- Finger grip of the screw that clamps a microscope stage to its stand. It also shuts in the spring of the screw's sliding plunger.
- Datum: the screw's axis and the outer end of its hollow stem; distances run outward.
- Stem: 5 mm across, with M5 x 0.8 thread on its last 5 mm.
- Plunger: its head, 3.8 mm across and 1 mm thick, rests on the stem's end and is pushed outward by up to 1.5 mm.
- Spring: 2.9 mm outside, 5.8 mm long when fitted behind that head; it pushes with 3.3 to 7.4 N.
- The stage's moving plate passes over the grip, 4.8 mm above the axis.
- Tightened by hand, without tools, to about 300 N mm.
- Often wiped with 70% ethanol.
- Quantity: 800 a year.

The passing plate decides the diameter: 8 mm leaves 0.8 mm below it. So small a head is hard to grip. At 300 N mm, thumb and finger must each pull with 300 / 8 = 38 N, which is why the whole 13 mm length has a straight knurl, 0.25 mm deep.

It is turned from brass C360 bar, which knurls and taps cleanly, and is chromed against fingers and ethanol.

All the inside is one stepped hole from the stem's side. First comes M5 thread, 6.2 mm deep for the stem's 5 mm. Then a 4.2 mm bore to a depth of 7.7 mm gives the plunger's head its 1.5 mm of travel with 0.2 mm to spare. Last, a 3.1 mm bore keeps the 2.9 mm spring straight. Its floor at 11.8 mm sets the fitted length of 5.8 mm and leaves a 1.2 mm end wall. Both ends are chamfered by 0.5 mm.

CAD program (build123d, mm):

```python
"""Clamp head. Also the end screw that shuts in plunger and spring; it is threadlocked on the stem.

Origin on the axis, in the open face; outward is -z, and the stem's outer end lies at z = -5.
"""

from math import sqrt
from build123d import *

CLAMP_D = 5
CLAMP_HEAD_D = 8
CLAMP_HEAD_L = 13
HEAD_TAP_L, HEAD_ROOM_D, HEAD_ROOM_L, HEAD_NEST_D, HEAD_NEST_L = 6.2, 4.2, 7.7, 3.1, 11.8
KNURL_DEPTH, KNURL_TEETH = 0.25, 28
BELOW = (Align.CENTER, Align.CENTER, Align.MAX)


def knurl(d):
    """The grooves of a straight knurl."""
    with BuildSketch() as grooves:
        with PolarLocations(d / 2, KNURL_TEETH):
            Rectangle(KNURL_DEPTH * sqrt(2), KNURL_DEPTH * sqrt(2), rotation=45)
    return grooves.sketch


with BuildPart() as head:
    Cylinder(CLAMP_HEAD_D / 2, CLAMP_HEAD_L, align=BELOW)
    chamfer(head.edges().filter_by(GeomType.CIRCLE), 0.5)
    extrude(knurl(CLAMP_HEAD_D), -CLAMP_HEAD_L, mode=Mode.SUBTRACT)
    CounterBoreHole(HEAD_ROOM_D / 2, CLAMP_D / 2, HEAD_TAP_L, HEAD_ROOM_L)
    Hole(HEAD_NEST_D / 2, HEAD_NEST_L)

result = head.part
```
